The rear fitting of a racing drone holds its battery socket, antenna and cover. Datum: deck top z 0, x aft from craft centre, in mm. The deck ends at x 49.5.

- Deck fixings: M3 at (35, ±12), from above.
- XT60 socket, 15.6 x 8.1 x 16.5, behind the deck, opening downward; a recess 9 x 4 x 0.5 in each flat. Plugging in pushes up with 30 N.
- Two 3.6 leads reach it from the front, past a capacitor 10 in diameter on the centreline, x 24 to 44, z 6.1.
- Internal brace lands at z 27.5: M2 at (25.6, ±6).
- Cover: M3 from each side at x 27.4, z 19.1, on faces at y ±13.2.
- Antenna: SMA socket, nut foot at x 43.3, z 21.3, raked aft 21.5°; its 7 mm square body must not turn.
- 1,500 a year.

So many functions in one light, insulating piece point to an injection moulding, in PA6 for toughness. The mould parts down the middle, with slides from front, below and above. The raked antenna hole is drilled afterwards in a jig.

The socket sits in a box behind the deck, at x = 59.3 mm, and pushes against a ledge at the rear of its pocket. With the foot's front edge at 23.6 mm, 30 N loads the two deck screws with 30 x 35.7 / 11.4 = 94 N together. Steel sleeves through the 3 mm floor take their clamping force, since nylon would creep.

The pocket is 0.55 mm wider than the socket needs. The socket slides up past a rib, then a set screw pushes it sideways so the rib fills its recess and holds it when unplugging.

Two pillars and a bridge form an arch over capacitor and leads. They carry heat-set inserts for cover and brace. Three walls under the antenna deck hold the square body with 0.1 mm play.

The part in CadQuery (millimetres):

```python
"""Tail."""

import math
import cadquery as cq


def sin(degrees):
    return math.sin(math.radians(degrees))


def cos(degrees):
    return math.cos(math.radians(degrees))


def tan(degrees):
    return math.tan(math.radians(degrees))


DRAFT = 0.7
ROOF = 38.5
POD_SEAT = 3
POD_SLEEVE_D = 4.5  # outside of the steel sleeves through which the deck screws clamp, not through the nylon
REAR_SCREW = (27.4, 16.9, 19.1)
VIDEO_Z = 14.5
VIDEO_H = 13
SPINE_Z = VIDEO_Z + VIDEO_H
SPINE_REAR_SCREW = (25.6, 6)
CAP_Z = 6.1
TAIL_FLOOR, TAIL_SCREW, TAIL_FOOT = POD_SEAT, (35, 12), [(23.6, 15.8), (37, 15.8), (50.5, 7.9)]  # floor thickness; a deck screw's x and y; half outline of the foot
PILLAR_X, PILLAR_Y, PILLAR_TOP = (23.6, 31.2), (9.2, 13.2), 21.6
ARCH_TOP, BRIDGE_FRONT, BRIDGE_TOP, DECK_W, DECK_HALF = 23.5, 22.4, [(11.6, SPINE_Z - 2), (9.5, SPINE_Z)], 10.8, 5.2
PILLAR_INSERT, SMALL_INSERT = (4, 4), (3, 3)  # heat-set inserts, M3 and M2: diameter and length
TAIL_X, TAIL_BOTTOM, TAIL_WAIST, TAIL_TOP, TAIL_ROOF = (50.4, 68.3), -10.3, 2, (14.3, 11.6), 1.3
TAIL_HALF_W = {"bottom": (10.4, 5.4), "waist": (9.4, 4.6), "top": (9.8, 4.8)}
TAIL_GROOVES, TAIL_GROOVE = (9.6, 6.9, 4.2, -1, -3.7, -6.4), (59, 7.8, 7.4, 1)  # heights; x, y, length, height
TAIL_CORNER, TAIL_CORE = (0.8, 1.4), [(51.7, 6), (55, 6), (55, 6.8), (51.7, 7.8)]
XT60_L = 15.6
XT60_W = 8.1
XT60_X = 59.3
XT60_H = 16.5
XT60_RECESS = (-6, 3, 7.6, 11.6, 0.5)  # the finger recess in each of its flats: from, to, foot, top, depth
XT60_PITCH = 7.2
SOCKET_PLAY, SOCKET_SCREW_X, SOCKET_SCREW_L, CUP_ROOM_D = 0.05, 54.6, 4, 6
LEAD_ROOM = [(TAIL_X[0], 7.3), (56, 6.2)]  # half widths
MAST_FOOT, MAST_RAKE = (43.3, 21.3), 21.5
SMA_HOLE = 6.4
SMA_DECK = (-4, -2)
SMA_BODY, SMA_WALL_H, SMA_PLAY = (7, 7, 3.4), 2.4, 0.1  # three walls under the deck keep the square body from turning


def both_sides(half):
    return [*half, *[(x, -y) for x, y in reversed(half)]]


def both_sides_y(half):
    return [*half, *[(-y, z) for y, z in reversed(half)]]


def prism(points, y0, y1):
    """A side profile drawn out from y0 to y1."""
    return cq.Workplane("XZ", origin=(0, y1, 0)).polyline(points).close().extrude(y1 - y0)


MAST_AXIS = (sin(MAST_RAKE), 0, cos(MAST_RAKE))


def on_mast(along, aft=0.0):
    """Side position of a point along the antenna's axis from the foot of its nut."""
    return (MAST_FOOT[0] + along * sin(MAST_RAKE) + aft * cos(MAST_RAKE), MAST_FOOT[1] + along * cos(MAST_RAKE) - aft * sin(MAST_RAKE))


def xt60_section(grow=0.0, widen=0.0):
    """The XT60's keyed outline, its chamfered end aft."""
    x, y = XT60_L / 2 + grow, (XT60_W + widen) / 2 + grow
    return both_sides([(-x, -y), (x - 2.7, -y), (x, 2.6 - y)])


def tail_section(level, z, inset=0.0):
    front, rear = TAIL_HALF_W[level]
    half = [(TAIL_X[0] + inset, front), (TAIL_X[1] - TAIL_CORNER[0], rear), (TAIL_X[1] - rear * tan(DRAFT), rear - TAIL_CORNER[1])]
    points = [*half, (TAIL_X[1], 0), *both_sides(half)[len(half):]]
    return cq.Wire.makePolygon([cq.Vector(x, y, z) for x, y in points], close=True)


def tail_mouth():
    return tail_section("bottom", TAIL_BOTTOM, (TAIL_WAIST - TAIL_BOTTOM) * tan(DRAFT))


def tail_ceiling(x):
    return TAIL_TOP[0] - TAIL_ROOF + (TAIL_TOP[1] - TAIL_TOP[0]) * (x - TAIL_X[0]) / (TAIL_X[1] - TAIL_X[0])


def opening_to(x, end, size):
    """A size of a room at x, grown by its draft from the room's rear end."""
    return size + (end - x) * tan(DRAFT)


def room(side, plan):
    """A room from its side view and the right half of its plan."""
    return (
        cq.Workplane("XY")
        .polyline(both_sides(plan))
        .close()
        .extrude(ROOF, both=True)
        .intersect(prism(side, -ROOF, ROOF))
    )


def core(points, top):
    """A core with this outline at its top, widening by its draft down to the tail's bottom."""
    depth = top - TAIL_BOTTOM
    head = cq.Wire.makePolygon([cq.Vector(x, y, top) for x, y in points], close=True)
    foot = head.offset2D(depth * tan(DRAFT), "intersection")[0].translate(cq.Vector(0, 0, -depth))
    return cq.Workplane(obj=cq.Solid.makeLoft([head, foot], True))


RIB_X = (XT60_X + XT60_RECESS[0] + 0.2, XT60_X + XT60_RECESS[1] - 0.2)
RIB_Z = (TAIL_BOTTOM + XT60_RECESS[2] + SOCKET_PLAY, TAIL_BOTTOM + XT60_RECESS[3] - SOCKET_PLAY)
RECESS_Y, SOCKET_TOP = XT60_W / 2 - XT60_RECESS[4], TAIL_BOTTOM + XT60_H
SOCKET_SHIFT = XT60_RECESS[4] + SOCKET_PLAY
SOCKET_WALL = XT60_W / 2 + SOCKET_PLAY + SOCKET_SHIFT
CUPS = [XT60_X + side * XT60_PITCH / 2 for side in (-1, 1)]  # plus, minus
SMA_POCKET, SMA_WALL = SMA_BODY[0] / 2 + SMA_PLAY, SMA_DECK[0] - SMA_WALL_H


def tail_passage(front):
    """What the mould's front slide forms: the arch, the capacitor's channel, the leads' way to the solder cups and the antenna socket's pocket."""
    end, back, (seat, _) = RIB_X[1], PILLAR_X[1], on_mast(SMA_DECK[0], SMA_POCKET)
    floor = [(x, TAIL_FLOOR - (TAIL_X[0] - x) * tan(DRAFT) + 0.1) for x in (front, end)]
    trough = [(x, RIB_Z[1] - (end - x) * tan(DRAFT)) for x in (front, end)]
    crown = [(x, opening_to(x, back, ARCH_TOP)) for x in (back, front)]
    arch = room([*floor, (end, ARCH_TOP - 1), *crown], [(x, opening_to(x, back, PILLAR_Y[0])) for x in (front, back)])
    leads = room(
        [*floor, *[(x, tail_ceiling(x)) for x in (end, TAIL_X[0])], *[on_mast(SMA_WALL, side * SMA_POCKET) for side in (1, -1)], *crown],
        [(front, opening_to(front, *LEAD_ROOM[0])), *LEAD_ROOM, (end, SOCKET_WALL)],
    )
    channel = room([*trough, (end, CAP_Z), (front, CAP_Z)], [(x, opening_to(x, end, SOCKET_WALL)) for x in (front, end)])
    antenna = room(
        [(back, CAP_Z), on_mast(SMA_WALL - 1, SMA_POCKET), on_mast(SMA_DECK[0], SMA_POCKET), on_mast(SMA_DECK[0], -DECK_HALF - 1), crown[0]],
        [(x, opening_to(x, seat, SMA_POCKET)) for x in (back, seat)],
    )
    return arch.union(leads).union(channel).union(antenna)


def tail_pocket():
    """The battery socket, its leads soldered on and fed ahead, slides up the pocket's right side. A set screw then pushes it left, where a rib fills its finger recess."""
    cup_room = cq.Solid.makeCone(
        CUP_ROOM_D / 2,
        CUP_ROOM_D / 2 - 0.1,
        tail_ceiling(CUPS[1]) - SOCKET_TOP,
        cq.Vector(CUPS[1], SOCKET_SHIFT / 2, SOCKET_TOP),
    )
    rib = (
        cq.Workplane("YZ", origin=(RIB_X[0], 0, 0))
        .polyline([(-XT60_W, RIB_Z[0]), (-RECESS_Y - SOCKET_PLAY, RIB_Z[0]), (-RECESS_Y, RIB_Z[1]), (-XT60_W, RIB_Z[1])])
        .close()
        .extrude(RIB_X[1] - RIB_X[0])
    )
    pocket = (
        core(xt60_section(SOCKET_PLAY, SOCKET_SHIFT), SOCKET_TOP)
        .translate((XT60_X, SOCKET_SHIFT / 2, 0))
        .union(cq.Workplane(obj=cup_room))
        .cut(rib)
    )
    for side, top in ((-1, RIB_Z[1]), (1, RIB_Z[0] - 1)):
        pocket = pocket.union(core([(x, side * y) for x, y in TAIL_CORE[::side]], top))
    return pocket


def tail_box():
    sections = [tail_mouth(), tail_section("waist", TAIL_WAIST), tail_section("top", TAIL_TOP[0])]
    box = cq.Workplane(obj=cq.Solid.makeLoft(sections, True))
    fall = (TAIL_TOP[1] - TAIL_TOP[0]) / (TAIL_X[1] - TAIL_X[0])
    for side in (1, -1):
        roof = cq.Plane(origin=(TAIL_X[0], 0, TAIL_TOP[0]), xDir=(1, 0, fall), normal=(-fall, side * tan(DRAFT), 1))
        box = box.cut(cq.Workplane(roof).rect(2 * ROOF, 2 * ROOF).extrude(ROOF))
    front, rear = TAIL_HALF_W["waist"]
    taper = math.degrees(math.atan2(front - rear, TAIL_X[1] - TAIL_CORNER[0] - TAIL_X[0]))
    x, y, length, height = TAIL_GROOVE
    for side in (1, -1):
        groove = (
            cq.Workplane("XY")
            .polyline(both_sides_y([(length / 2 + 1, side * 1.3), (length / 2, -side * 1.3)]))
            .close()
            .extrude(height / 2, both=True)
            .rotate((0, 0, 0), (0, 0, 1), -side * taper)
        )
        for z in TAIL_GROOVES:
            box = box.cut(groove.translate((x, side * (y + abs(z - TAIL_WAIST) * (0.03 if z > 0 else 0.075)), z)))
    return box


DECK_RIDGE = [(PILLAR_X[1] - 1, SPINE_Z - 0.5), on_mast(SMA_DECK[1], -DECK_HALF), on_mast(SMA_DECK[1], DECK_HALF), (TAIL_X[0] + 2, TAIL_TOP[0] - 0.6)]
SOCKET_SCREW = (SOCKET_SCREW_X, RECESS_Y + SOCKET_SCREW_L, sum(RIB_Z) / 2)


def tail_moulding():
    """The ribbed box round the battery socket, and ahead of it the floor, pillars, bridge and antenna deck."""
    x, _, z = REAR_SCREW
    edge = TAIL_FOOT[0][1]
    foot = cq.Workplane("XY").polyline(both_sides(TAIL_FOOT)).close().extrude(2 * TAIL_FLOOR)
    tail = (
        cq.Workplane("YZ", origin=(PILLAR_X[0], 0, 0))
        .polyline([(edge, 0), *[(y, TAIL_FLOOR + (TAIL_SCREW[1] - abs(y)) * tan(DRAFT)) for y in (edge, 0, -edge)], (-edge, 0)])
        .close()
        .extrude(TAIL_X[1] - PILLAR_X[0])
        .intersect(foot)
        .union(tail_box())
    )
    side_view = [(PILLAR_X[0], 0), (TAIL_X[0], 0), (TAIL_X[0], SPINE_Z), (BRIDGE_FRONT, SPINE_Z), (BRIDGE_FRONT, ARCH_TOP), (PILLAR_X[0], PILLAR_TOP)]
    frame = (
        cq.Workplane("YZ", origin=(BRIDGE_FRONT, 0, 0))
        .polyline(both_sides_y([(PILLAR_Y[1], 0), (PILLAR_Y[1], PILLAR_TOP), *BRIDGE_TOP]))
        .close()
        .extrude(PILLAR_X[1] - BRIDGE_FRONT)
        .intersect(room(side_view, [(BRIDGE_FRONT, edge), (PILLAR_X[1] - edge * tan(DRAFT), edge), (PILLAR_X[1], 0.1)]))
    )
    deck = prism([*DECK_RIDGE, (DECK_RIDGE[-1][0], CAP_Z), (DECK_RIDGE[0][0], CAP_Z)], -DECK_W / 2, DECK_W / 2)
    tail = tail.union(frame).union(deck).cut(tail_passage(BRIDGE_FRONT - 1)).cut(tail_pocket())

    deck_holes = (
        cq.Workplane("XY")
        .pushPoints(both_sides([TAIL_SCREW]))
        .circle(POD_SLEEVE_D / 2 + 0.05)
        .extrude(TAIL_FLOOR + 1, both=True)
    )
    tail = tail.cut(deck_holes)
    for side in (1, -1):
        pillar_hole = (
            cq.Workplane("XZ", origin=(x, side * PILLAR_Y[1], z))
            .circle(PILLAR_INSERT[0] / 2)
            .extrude(PILLAR_INSERT[1] + 1, both=True)
        )
        tail = tail.cut(pillar_hole)
    spine_holes = (
        cq.Workplane("XY", origin=(0, 0, SPINE_Z))
        .pushPoints(both_sides([SPINE_REAR_SCREW]))
        .circle(SMALL_INSERT[0] / 2)
        .extrude(SPINE_Z - ARCH_TOP + 1, both=True)
    )
    socket_hole = cq.Workplane("XZ", origin=SOCKET_SCREW).circle(SMALL_INSERT[0] / 2).extrude(SOCKET_SCREW_L, both=True)
    return tail.cut(spine_holes).cut(socket_hole)


x, z = on_mast(SMA_DECK[1])
sma_hole = (
    cq.Workplane(cq.Plane(origin=(x, 0, z), xDir=(0, 1, 0), normal=MAST_AXIS))
    .circle(SMA_HOLE / 2)
    .extrude(SMA_DECK[1] - SMA_DECK[0] + 1, both=True)
)

result = tail_moulding().cut(sma_hole)
```
